Gas leaves the side of an oil diffusion pump through this short connection, and condensed oil runs back through it. Distances are from the pump's axis.
- Pump body: a cylinder of 197 mm outside and 193 mm bore, with a 77 mm round port. The connection stands square to it.
- A jet stack with 1.8 mm of room a side slides through the body, so nothing may project inside.
- Outer end: a cone with a mouth of 81 mm outside and 77 mm bore, at 142 mm.
- About three turns of 6.35 mm copper water tube lie round it, the first at 109 mm, at 10.5 mm pitch.
- The foreline beyond weighs about 4 kg, and ends in an upright riser, whose axis is at 343 mm. Shipping knocks reach 5 g.
- Vacuum inside with silicone oil vapour, 1 bar outside.
- Quantity: 400 a year.

Three turns of water tube need a parallel seat, so a piece of straight tube stands between the body and the cone. 81 x 2 mm is not a stock tube size, and 400 pieces use only some 20 m a year, so it is rolled from 2 mm 304 sheet, with its seam welded right through and rolled flat, and sized to 81 mm outside. It then matches the cone's mouth inside and out, and the two can be butt welded without a step.

The other end is milled to a 98.5 mm radius and sits on the outside of the body. Nothing enters the bore, where the jet stack has to pass, and the 77 mm port continues flush into the tube, so oil drains freely. The saddle makes the piece 43.5 mm long in the plane of the pump's axis and 52 mm at its sides.

With the whole foreline's mass taken at the riser's axis, a 5 g knock gives 4 × 5 × 9.81 × 0.245 = 48 N·m at the body. The tube's section modulus is 9,570 mm³, so it sees 5 MPa.

The part in CadQuery (millimetres):

```python
"""Foreline stub. Its end at the cone is on z = 0, and the pump's axis lies along x at z = 142."""

import cadquery as cq

BODY_R = 98.5
WALL = 2
FORE_X = -343
ELBOW_R = 73
ELBOW_LEG = 2
CONE_X = FORE_X + ELBOW_R + ELBOW_LEG
CONE_R, CONE_L = 40.5, 126
STUB_X = CONE_X + CONE_L  # a parallel stub lies under the coil


def ring(outside, bore, height):
    return cq.Workplane("XY").circle(outside / 2).circle(bore / 2).extrude(height)


body = (
    cq.Workplane("XY")
    .cylinder(3 * CONE_R, BODY_R)
    .rotate((0, 0, 0), (0, 1, 0), 90)
    .translate((0, 0, -STUB_X))
)

result = ring(2 * CONE_R, 2 * (CONE_R - WALL), -STUB_X).cut(body)
```
